This is the lower of two shelves inside a waiter robot's skirt. It ties four pillars together and carries motor electronics.

- Datum: the robot's axis, +y to the rear; the part's underside is 266 mm above the floor.
- Pillars: 15.9 mm across, at (±135, ±128), clamping the part from both sides with M8 studs. Each carries up to 90 N from the tray.
- Two board brackets: M4 screws at (±57, 134) and (±107, 134).
- Two battery sockets: M3 screws at (±10.5, 170) and (±29.5, 170), mouths at y = 198.
- Cables: snap-in grommets for 40 mm holes in 4.8 mm panels, at (±45, 0) and (0, −172).
- Below: battery terminals and fuses, 11 mm under it; no tool gets in there.
- Around: the skirt's inside, radius 275. Battery leads rise behind the rear edge and need 40 mm.
- 100 a year.

Every feature lies in one plane, so the deck is a flat disc, laser-cut from aluminium 6061-T6.

The grommets snap into 4.8 mm panels, and 4.76 mm plate suits them. The same thickness gives an M4 hole nearly seven turns of thread and an M3 hole more than nine. The brackets and sockets therefore screw straight into tapped holes, and no nut is needed in the 11 mm above the batteries.

The radius is 210 mm. That carries the battery sockets out to their mouths at y = 198 and leaves 24 mm of plate beyond the pillars' centres. Behind the edge, 65 mm stays free to the skirt for the battery leads.

The pillar holes are 9 mm, clearance for the M8 studs. The pillars clamp the plate between their end faces, so their load passes straight through it, and the disc keeps the four from swaying apart.

CAD program (build123d, mm):

```python
"""Driver deck."""

from build123d import *

def corners(x, y):
    return [(-x, -y), (x, -y), (x, y), (-x, y)]


CLEARANCE = {2.9: 3.2, 3: 3.4, 4: 4.5, 4.2: 4.5, 5: 5.5, 6: 6.6, 8: 9}  # holes for screws
THICK = 4.76
HEAVY = 6.35
CASTOR_H = 70
CHASSIS_Z = CASTOR_H
CHASSIS_TOP = CHASSIS_Z + HEAVY
LOWER_PILLAR_L = 190
PILLAR_AT = corners(135, 128)
DECK_R = 210
DRIVER_DECK_Z = CHASSIS_TOP + LOWER_PILLAR_L
DRIVER_DECK_TOP = DRIVER_DECK_Z + THICK
PLUG_AT = (20, 198)
PLUG_HOLES = [(-9.5, -28), (9.5, -28)]
DRIVER_AT = (82, 150)
DRIVER_FOOT_HOLES = [(-25, 16), (25, 16)]
GROMMET = (40, 32)  # hole, bore
DRIVER_DECK_GROMMETS = [(-45, 0), (45, 0), (0, -172)]
SIDES = (-1, 1)
LOW = (Align.CENTER, Align.CENTER, Align.MIN)


def holes(points, diameter, plane=Plane.XY, depth=None):
    """Holes in the part being built: right through, or so deep under the plane."""
    for x, y in points:
        add(plane * Pos(x, y, 0) * (Solid.make_cylinder(diameter / 2, depth, Plane.XY.offset(-depth)) if depth else Solid.make_cylinder(diameter / 2, 200, Plane.XY.offset(-100))), mode=Mode.SUBTRACT)


PLUG_PLACES = [(k * PLUG_AT[0], PLUG_AT[1]) for k in SIDES]
PLUG_SCREWS = [(x + u, y + v) for x, y in PLUG_PLACES for u, v in PLUG_HOLES]
DRIVER_FOOT_AT = [Pos(k * DRIVER_AT[0], DRIVER_AT[1], DRIVER_DECK_TOP) * Rot(0, 0, 180) for k in SIDES]
DRIVER_FOOT_SCREWS = [tuple((place * Pos(x, y)).position)[:2] for place in DRIVER_FOOT_AT for x, y in DRIVER_FOOT_HOLES]

with BuildPart() as deck:
    Cylinder(DECK_R, THICK, align=LOW)
    holes(PILLAR_AT, CLEARANCE[8])
    holes(DRIVER_DECK_GROMMETS, GROMMET[0])
    holes(PLUG_SCREWS, 3)
    holes(DRIVER_FOOT_SCREWS, 4)

result = deck.part
```
